One end wall of a robot's control cabinet, on the side where the operator stands. The cabinet is a folded body of 2 mm steel, 265.5 mm deep and 432.5 mm high inside, with 2 mm inside corners. The rim of its front panel laps over the outside of the wall and covers the front 16.5 mm. The wall carries:

- a 120 mm fan inside, with a filter mat, and screws on a 105 mm square; fingers must stay out;
- the press socket: opening 70 x 74 mm, four M4 on 64 x 92 mm;
- two round sockets, for the hand pendant and the guard gate: 20 mm opening, four M3 on a 38 mm circle;
- a 22 mm key switch;
- the pendant's holster, 184 mm wide and 110 mm high, on two M5 screws 100 mm apart, 14 mm below its top edge, the front one 30 mm from its front edge.

Cords plugged in must not cross the holster. Sockets are changed from outside, without reaching for nuts. Halls are dusty and reach 40 °C.

Everything here is a hole in a flat sheet, so the wall is one laser-cut blank of 2 mm DC01 with no bends. It fits between the body's walls, with 2 mm corners to match, and is welded in and powder coated with it.

The layout starts from the holster, which takes the rear two thirds at mid-height. Press socket, pendant socket and key switch stand in a column along the front edge, so their cords hang beside it. The guard socket sits low at the rear, and the fan low in the middle.

Ten slots of 90 x 5 mm serve the fan. They keep fingers out and need no separate grille, but their 4,450 mm² is only about half of the fan's ring, and the filter mat slows the air further, so cooling at 40 °C must be tested with the mat in place.

The holes for the sockets and holster are sized for pressed-in nuts, so one person can change a socket from outside.

The model, in CadQuery:

```python
"""Cabinet fan end.

x = 0 is the wall's inner face, and x points out of the cabinet. y runs from front to rear and z up,
both from the robot's origin: the wall's front edge is at y = -352.5, its lower edge at z = 432.5.
"""

import math
import cadquery as cq

BOTH = (1, -1)
CLEAR = {3: 3.4, 4: 4.5, 5: 5.5, 6: 6.6, 8: 9, 10: 11, 12: 13.5, 16: 17.5}
CLINCH_HOLE = {3: 4.2, 4: 5.4, 5: 6.4}
SHEET = 2
CAB_Y = (-354.5, -85)
CAB_Z = (430.5, 867)
FAN_AT = (-230, 540)
PRESS_PLUG_AT, SOCKET_AT, GUARD_SOCKET_AT, MODE_AT = (-292, 790), (-300, 690), (-130, 480), (-300, 630)  # y and z of each middle
HOLSTER_SCREWS = [(y, 706) for y in (-220, -120)]
FAN_HOLES = [(a * 52.5, b * 52.5) for a in BOTH for b in BOTH]  # 120 mm fan
PRESS_PLUG_HOLES = [(a * 32, b * 46) for a in BOTH for b in BOTH]  # Euromap 12 housing


def about(centre, pairs):
    return [(centre[0] + a, centre[1] + b) for a, b in pairs]


def square(pcd):
    """Four holes on a bolt circle, on the diagonals."""
    return [(a * pcd / math.sqrt(8), b * pcd / math.sqrt(8)) for a in BOTH for b in BOTH]


def cabinet_end():
    return (
        cq.Workplane("YZ")
        .moveTo(sum(CAB_Y) / 2, sum(CAB_Z) / 2)
        .rect(CAB_Y[1] - CAB_Y[0] - 2 * SHEET, CAB_Z[1] - CAB_Z[0] - 2 * SHEET)
        .extrude(SHEET)
        .edges("|X")
        .fillet(SHEET)
    )


fan_slots = [(0, 9 * (i - 4.5)) for i in range(10)]
press_plug = (
    cq.Workplane("YZ", origin=(0, *PRESS_PLUG_AT))
    .rect(70, 74)
    .extrude(SHEET)
    .edges("|X")
    .fillet(4)
)

part = (
    cabinet_end()
    .pushPoints(about(FAN_AT, fan_slots))
    .slot2D(90, 5)
    .cutBlind(SHEET)
    .cut(press_plug)
    .pushPoints(about(FAN_AT, FAN_HOLES))
    .circle(CLEAR[4] / 2)
    .cutBlind(SHEET)
    .pushPoints(about(PRESS_PLUG_AT, PRESS_PLUG_HOLES))
    .circle(CLINCH_HOLE[4] / 2)
    .cutBlind(SHEET)
)
for centre in (SOCKET_AT, GUARD_SOCKET_AT):
    part = (
        part.pushPoints([centre])
        .circle(20 / 2)
        .cutBlind(SHEET)
        .pushPoints(about(centre, square(38)))
        .circle(CLINCH_HOLE[3] / 2)
        .cutBlind(SHEET)
    )
part = (
    part.pushPoints([MODE_AT])
    .circle(22.5 / 2)
    .cutBlind(SHEET)
    .pushPoints(HOLSTER_SCREWS)
    .circle(CLINCH_HOLE[5] / 2)
    .cutBlind(SHEET)
)

result = part
```
